- It passes a servo's torque into the plastic link that nods a desk robot's head, and supports that link on its far side.
- Datum: the nod axis, distances from the servo horn's face.
- Horn: 20 mm across, with a centring boss 6 mm across and 1.2 high, and four M3 threads on a 14 mm circle, 2.5 mm deep.
- Link: plastic plate from 9 to 20 mm, with 24 mm of material round the axis. It must not work loose.
- Ball bearing 4 × 9 × 4 mm in a fixed cheek, from 20.5 to 24.5 mm. Its outer ring is pressed in; the shaft has to slide into it at assembly.
- Torque: 2.9 N m at stall, reversing.
- 50 a year.

Screws that clamp plastic lose their grip as it creeps, and here the torque reverses. So the four screws clamp only metal: this hub, in 6061, against the horn.

A 20 mm flange bridges the 9 mm to the link. Then comes a 19 mm knurl, 4.8 mm long, to be pressed into the link. At stall it passes 2.9 / 0.0095 = 305 N round its rim, about 1 MPa over its surface. The body ends at 13.8 mm, so M3 × 16 screws enter the horn by 2.2 mm and don't come through.

A 6 mm stem passes between the screw heads and steps down to a 3.98 mm journal that slides into the bearing. A recess 6.1 mm across and 1.6 deep centres the hub on the horn's boss.

Everything but the four screw holes is round about one axis, so it is turned from bar and then drilled.

CAD program (CadQuery, mm):

```python
"""Pitch hub."""

import math
import cadquery as cq

LEAD_IN = 0.4
M3_CLEAR = 3.4
HORN_D = 20
HORN_CIRCLE = 14
HORN_BOSS = 6
HORN_THREAD = 2.2  # how far the screws go into the horn
LINK_RIGHT = 6
HORN_X, PITCH_SHIFT = 12, 3
HORN_SCREW = 16
KNURL_D = 19
PILOT_DEPTH = 1.6
HUB_BODY = HORN_SCREW - HORN_THREAD
STEM_D, STEM_X, JOURNAL_X = 6, -5, -10.5
IDLER_BORE = 4
IDLER_PLAY = 0.02


def polar(radius, angle):
    return radius * math.cos(math.radians(angle)), radius * math.sin(math.radians(angle))


def circle_of(radius, count, start=0):
    return [polar(radius, start + 360 * k / count) for k in range(count)]


HORN_HOLES = circle_of(HORN_CIRCLE / 2, 4)


def hub_profile(shift):
    """Half section (r, z) of a link's hub from the horn's face outward: flange, knurl, stem and the journal of the 684 bearing."""
    flange, stem, tip = (HORN_X + shift - x for x in (LINK_RIGHT, STEM_X, JOURNAL_X))
    knurl, journal, c = KNURL_D / 2, (IDLER_BORE - IDLER_PLAY) / 2, LEAD_IN
    return [(HORN_D / 2, 0), (HORN_D / 2, flange), (knurl, flange), (knurl, HUB_BODY - c), (knurl - c, HUB_BODY), (STEM_D / 2, HUB_BODY), (STEM_D / 2, stem), (journal, stem),
            (journal, tip - c), (journal - c, tip)]


shift = PITCH_SHIFT

profile = hub_profile(shift)
hub = (
    cq.Workplane("XZ")
    .polyline([(0, 0), *profile, (0, profile[-1][1])])
    .close()
    .revolve(360, (0, 0), (0, 1))
)
pilot = cq.Workplane("XY").circle(HORN_BOSS / 2 + 0.05).extrude(PILOT_DEPTH)  # sits on the STS3215 horn's boss
screws = cq.Workplane("XY").pushPoints(HORN_HOLES).circle(M3_CLEAR / 2).extrude(HORN_SCREW)

result = hub.cut(pilot).cut(screws)
```
